- Pin that joins two flat steel levers, each 2.5 mm thick, in a snap-action switch. It is fast in one lever; the other turns or slides on it.
- Two places in each switch. In one, a spring-loaded rod turns on the pin by an 8.25 mm hole. In the other, the pin runs in a curved slot, 8.6 mm wide.
- The levers' facing sides are 1 mm apart.
- Around the pin, the lever that holds it may be only 14 mm across.
- Load: 430 N sideways from the spring, with a blow at every switching.
- The moving lever must come off for service.
- Nearest part beyond the moving lever: 13 mm from the holding lever's face.
- Nearest part behind the holding lever: 3.8 mm from its back, where a leg of the handle's bracket sweeps over the pin.
- Greased, indoors. 3,000 a year.

Both places ask for the same journal and gap, so one pin serves both. It is turned from soft C10C and zinc plated, with a tail that is staked into its lever.

A 12 mm collar, 1 mm thick, keeps the levers apart. The 8 mm journal fits hole and slot and leaves 0.2 mm of end play under an E-clip. The pin stands only 5.9 mm above its lever.

The tail is 6.5 mm thick because the pin is struck each time the spring lets go. Steadily loaded it is easy: 430 N x 2.25 mm over 27 mm³ is 36 MPa. Against a 5 mm tail it has 2.2 times the section modulus, which is reserve for the blows. The staked head, 9.75 mm across, still fits on the 14 mm eye. It is 2 mm high and clears the handle's bracket by 1.8 mm.

The part in OpenSCAD (millimetres):

```openscad
// Crank pin.

$fn = 96;

PLATE = 2.5;
STUD_D = 8;
COLLAR_D = 12;
PIN_TAIL = 6.5;
UPSET = 1.5;
UPSET_H = 2;
STUD_TIP = 1.5;
STUD_CHAMFER = 0.3;
END_PLAY = 0.2;
GROOVE_D = 6;  // DIN 6799
GROOVE_W = 0.75;
ECLIP_T = 0.7;
CRANK_COLLAR = 1;
staked = true;
tail = PIN_TAIL;
grip = PLATE;
collar = CRANK_COLLAR;
journal = PLATE;

groove = collar + journal + END_PLAY;
stud_h = groove + ECLIP_T + STUD_TIP;
tail_h = grip + (staked ? UPSET_H : UPSET_H * pow(UPSET, 2));
eps = 0.01;

// Stud with its clip groove and chamfered tip
module stud() {
    rotate_extrude()
        polygon([
            [0, 0],
            [STUD_D / 2, 0],
            [STUD_D / 2, groove],
            [GROOVE_D / 2, groove],
            [GROOVE_D / 2, groove + GROOVE_W],
            [STUD_D / 2, groove + GROOVE_W],
            [STUD_D / 2, stud_h - STUD_CHAMFER],
            [STUD_D / 2 - STUD_CHAMFER, stud_h],
            [0, stud_h]
        ]);
}

module pin() {
    union() {
        stud();
        cylinder(d = COLLAR_D, h = collar);
        translate([0, 0, -tail_h])
            cylinder(d = tail, h = tail_h + eps);
        if (staked)
            translate([0, 0, -grip - UPSET_H])
                cylinder(d = UPSET * tail, h = UPSET_H);
    }
}

pin();
```
